The motor of a vacuum pump runs in gas at about 1 hPa, where a winding at up to 390 V can spark over. This part insulates every live surface and carries heat to the pump's body.

Heights in mm above the body's underside:
- Body: bore 76 from 54 (floor) to 78, then 80.1 upward.
- Motor core: 80 outside, 32 bore, 78–108, with twelve slot openings 2.2 wide.
- End turns: 68 outside, 35 bore, at 68–76 and 110–118. Leads run below the lower ones.
- Thermistor: 4 (radially) × 8 × 2.5 high, glued under the lower end turns at 65.5–68, its middle 28 from the axis and 150° clockwise from the feedthrough, seen from above.
- Feedthrough: in a 16 mm radial bore at 63, its soldered pins 52 from the axis.
- Purge gas enters through the wall from 122 upward and must stay free.
- A 28.6 mm shaft turns in the middle.
- 600 motors a year.

Only a liquid reaches between wires, so the part is epoxy, poured in place under vacuum to draw the air out. The body is the mould, and a mandrel of 32 mm forms the bore level with the core. That leaves 1.7 mm round the shaft and 1.5 mm of resin inside the end turns.

The top is set between two limits. At 120.5 mm it covers the upper end turns by 2.5 mm and stays 1.5 mm below the purge inlet. Underneath, resin fills the room down to its floor, 14 mm below the end turns, and buries the leads. It also runs into the feedthrough's bore and covers the soldered pins. The slot openings are filled as well.

The part in FreeCAD (millimetres):

```python
"""Motor potting."""

import FreeCAD as App
import Part
from FreeCAD import Vector

COVER_A = -81
POCKET_R = 62
CORE_R, CORE_BORE_R, CORE_H, CORE_Z, ROOM_Z, SLOTS, END_TURN_H = 40, 16, 30, 78, 54, 12, 10
LINER_T = 0.2
LINER_CUFF = 2
POTTING_TOP = 120.5
Z_AXIS = Vector(0, 0, 1)


def radial(angle, r, z):
    """A place whose z points away from the pump's axis and whose y points up."""
    turn = App.Placement(Vector(0, 0, 0), App.Rotation(Z_AXIS, angle))
    axes = App.Rotation(Vector(0, 1, 0), Vector(0, 0, 1), Vector(1, 0, 0), "ZXY")
    return turn * App.Placement(Vector(r, 0, z), axes)


FEEDTHROUGH = radial(COVER_A, POCKET_R, 63)
THERMISTOR = App.Placement(Vector(0, 0, 0), App.Rotation(Z_AXIS, COVER_A - 150)) * App.Placement(
    Vector(28, 0, CORE_Z - END_TURN_H), App.Rotation()
)


def make_ring(outer, bore, height, z=0):
    base = Vector(0, 0, z)
    return Part.makeCylinder(outer / 2, height, base).cut(Part.makeCylinder(bore / 2, height, base))


def around(shape):
    """One copy of the shape for each slot of the core."""
    return [shape.rotated(Vector(0, 0, 0), Z_AXIS, i * 360 / SLOTS) for i in range(SLOTS)]


def motor_slots(z, height, liner=0):
    corners = [(18 + liner, liner - 2.4), (31 - liner, liner - 5.8), (31 - liner, 5.8 - liner), (18 + liner, 2.4 - liner)]
    points = [Vector(x, y, z) for x, y in corners]
    slot = Part.Face(Part.makePolygon(points + points[:1])).extrude(Vector(0, 0, height))
    return around(slot)


def make_motor_winding():  # two poles, three phases in star
    slots = motor_slots(-LINER_CUFF, CORE_H + 2 * LINER_CUFF, LINER_T)
    lower, upper = [make_ring(68, 35, END_TURN_H - LINER_CUFF, z) for z in (-END_TURN_H, CORE_H + LINER_CUFF)]
    return lower.multiFuse([upper] + slots).removeSplitter()


def make_thermistor():
    return Part.makeBox(4, 8, 2.5, Vector(-2, -4, -2.5))


lower, upper = [
    make_ring(2 * outer, 2 * CORE_BORE_R, high - low, low)
    for outer, low, high in ((CORE_R - 2, ROOM_Z, CORE_Z), (CORE_R + 0.05, CORE_Z + CORE_H, POTTING_TOP))
]
ribs = around(Part.makeBox(2, 2.2, CORE_H, Vector(CORE_BORE_R + 0.1, -1.1, CORE_Z)))
plug = Part.makeCylinder(8, 17, Vector(0, 0, -27)).transformed(FEEDTHROUGH.toMatrix())
resin = lower.multiFuse([upper, plug] + ribs).removeSplitter()

winding = make_motor_winding().translated(Vector(0, 0, CORE_Z))
thermistor = make_thermistor().transformed(THERMISTOR.toMatrix())
resin = resin.cut(winding).cut(thermistor).removeSplitter()

result = resin
Part.show(result)
```
